We need one beam for two jobs in a toy robot's frame: rear leg and rack support. Positions are in mm from its first hole.

As a leg it takes 4.8 mm snap pins at (8, 0), (16, 0) and (32, 0), and stands on the table at x = -16, 35.7 below the hole line. As a support it is turned a quarter and takes snap pins at (-16, -16) and (-16, -24). In both jobs a cross-ended pin, 4.8 over its tips with 1.9 blades, sits at (48, 0). It must not turn there, and must come out at a pull of about 11 N.

Pins have collars 5.9 across, half of each collar (0.8) sunk in each beam. Neighbouring beams lie every 8 mm on either side. The foot carries up to 2 N. Children build with it indoors. 400,000 a year.

The pins set two straight runs, offset by 16 mm both ways, so a diagonal joins them. With 2 N at the foot, the hole at (32, 0) sees 2 × 48 = 96 N mm. A section 7.4 high and 7.9 wide has about 45 mm³ through a hole, so the stress is 2 MPa and ABS will do, moulded in two plates.

The width leaves 0.1 to the next beam. Pockets 3 deep from each face leave a 1.9 web between the holes, so the walls stay thin and cool evenly. The diagonal is 22.6 long, no multiple of 8, so it gets a slot in place of grid holes.

Both ends have cross holes, with pads 4.73 apart that grip the 4.8 tips. The wall round them is too stout to spring, so a 1.1 slit runs from each into the pocket behind it. Every round or cross hole has a 6.2 × 0.8 recess at both mouths for the collars.

CAD program (CadQuery, mm):

```python
"""Bent beam."""

from math import cos, radians, sin, sqrt, tan
import cadquery as cq

PITCH = 8
DRAFT = 0.6
BEAM_H = 7.4
BEAM_W = 7.9  # along the holes
HOLE_D = 4.9  # at its waist
RECESS_D, RECESS_DEPTH, RECESS_DRAFT = 6.2, 0.8, 4
POCKET_H, POCKET_RING, POCKET_DEPTH = 5.4, 3.65, 3  # coring between two holes
SLOT_RUN = 6.6  # slot in the bent beam's diagonal, between centres
AXLE_D, BLADE = 4.8, 1.9
GRIP, PAD_R = 0.07, 4  # two shallow pads bear on the blade tips, and the cross hole springs oval: 11 N pull a cross-ended pin out
CROSS_PLAY, CROSS_RELIEF = 0.06, 0.12  # its flanks and the other two tips stand clear
CROSS_SLIT = 1.1  # in a beam, where the wall is too stout to spring


def polar(origin, radius, angle):
    return origin[0] + radius * cos(radians(angle)), origin[1] + radius * sin(radians(angle))


HUB = (0, 0)
SEAT = BEAM_W / 2 - RECESS_DEPTH
BOTTOM = (0, 0, -BEAM_W / 2)


def cross_hole():
    """Two pads grip the pin's tips along y; the thin wall at the beam's end is the spring, and a slit opens the side opposite."""
    flank, tip = (BLADE + CROSS_PLAY) / 2, (AXLE_D + CROSS_RELIEF) / 2
    pad = (AXLE_D - GRIP) / 2
    corner = pad - PAD_R + sqrt(PAD_R**2 - flank**2)
    return (
        cq.Workplane("XY", origin=(0, 0, -SEAT))
        .moveTo(flank, -corner)
        .lineTo(flank, -flank)
        .lineTo(tip, -flank)
        .lineTo(tip, flank)
        .lineTo(flank, flank)
        .lineTo(flank, corner)
        .threePointArc((0, pad), (-flank, corner))
        .lineTo(-flank, flank)
        .lineTo(-tip, flank)
        .lineTo(-tip, -flank)
        .lineTo(-flank, -flank)
        .lineTo(-flank, -corner)
        .threePointArc((0, -pad), (flank, -corner))
        .close()
        .extrude(SEAT)
        .edges("|Z")
        .filter(lambda e: max(abs(e.Center().x), abs(e.Center().y)) < BLADE)
        .fillet(0.3)
        .edges("|Z")
        .filter(lambda e: max(abs(e.Center().x), abs(e.Center().y)) > BLADE)
        .fillet(0.2)
    )


def cone(d, draft, length, z):
    """A round core pin from z upwards, d across at its start."""
    return cq.Workplane(obj=cq.Solid.makeCone(d / 2, d / 2 - length * tan(radians(draft)), length, cq.Vector(0, 0, z)))


def pocket():
    """The waisted pocket that cores a beam out between two holes."""
    y = POCKET_H / 2
    x = PITCH / 2 - sqrt(POCKET_RING**2 - y**2)
    waist = PITCH / 2 - POCKET_RING
    sketch = (
        cq.Sketch()
        .segment((-x, -y), (x, -y))
        .arc((x, -y), (waist, 0.0), (x, y))
        .segment((x, y), (-x, y))
        .arc((-x, y), (-waist, 0.0), (-x, -y))
        .assemble()
        .vertices()
        .fillet(0.3)
    )
    return cq.Workplane("XY", origin=BOTTOM).placeSketch(sketch).extrude(POCKET_DEPTH, taper=DRAFT)


def slit():
    """The slit from a cross hole into the pocket behind it, narrowest at the beam's middle."""
    grow = BEAM_W / 2 * tan(radians(1))
    return (
        cq.Workplane("XY", origin=BOTTOM)
        .moveTo(PITCH / 4, 0)
        .rect(PITCH / 2 + 2 * grow, CROSS_SLIT + 2 * grow)
        .extrude(BEAM_W / 2, taper=-0 + 1)
    )


def row(count, origin=(0, 0), angle=0):
    return [polar(origin, k * PITCH, angle) for k in range(count)]


def beam_bar(start, hub, bend, end):
    """The lower half of the solid bar along a line of corners, widening up to its middle."""
    r = BEAM_H / 2 - BEAM_W / 2 * tan(radians(DRAFT))
    inner = r * tan(radians(22.5))
    return (
        cq.Workplane("XY", origin=BOTTOM)
        .moveTo(start[0], r)
        .lineTo(hub[0], r)
        .threePointArc(polar(hub, r, 112.5), polar(hub, r, 135))
        .lineTo(*polar(bend, r, 135))
        .threePointArc(polar(bend, r, 157.5), polar(bend, r, 180))
        .lineTo(end[0] - r, end[1])
        .threePointArc((end[0], end[1] - r), (end[0] + r, end[1]))
        .lineTo(bend[0] + r, bend[1] - inner)
        .lineTo(hub[0] + inner, -r)
        .lineTo(start[0], -r)
        .threePointArc((start[0] + r, 0), (start[0], r))
        .close()
        .extrude(BEAM_W / 2, taper=-DRAFT)
    )


long, short = row(7), row(3, (-2 * PITCH, -2 * PITCH), -90)

# the lower half, mirrored at the end
beam = beam_bar(long[-1], long[0], short[0], short[-1])

recess = cone(RECESS_D, RECESS_DRAFT, RECESS_DEPTH, -BEAM_W / 2)
bore = cone(HOLE_D + 2 * SEAT * tan(radians(DRAFT)), DRAFT, SEAT, -SEAT)
for x, y in long[:-1] + short[:-1]:
    beam = beam.cut(bore.translate((x, y, 0))).cut(recess.translate((x, y, 0)))

for holes, angle in ((long, 0), (short, 90)):
    core = pocket().rotate((0, 0, 0), (0, 0, 1), angle)
    for a, b in zip(holes, holes[1:]):
        beam = beam.cut(core.translate(((a[0] + b[0]) / 2, (a[1] + b[1]) / 2, 0)))

for (x, y), angle in ((long[-1], 180), (short[-1], 90)):  # a cross hole at each end, slit into the pocket behind it
    for tool in (cross_hole(), slit(), recess):
        beam = beam.cut(tool.rotate((0, 0, 0), (0, 0, 1), angle).translate((x, y, 0)))

for width, depth in ((HOLE_D + 0.1, BEAM_W / 2), (HOLE_D + 0.7, RECESS_DEPTH)):
    slot = (
        cq.Workplane("XY", origin=(-PITCH, -PITCH, -BEAM_W / 2))
        .slot2D(SLOT_RUN + width, width, 45)
        .extrude(depth, taper=1)
    )
    beam = beam.cut(slot)

result = beam.union(beam.mirror("XY"))
```
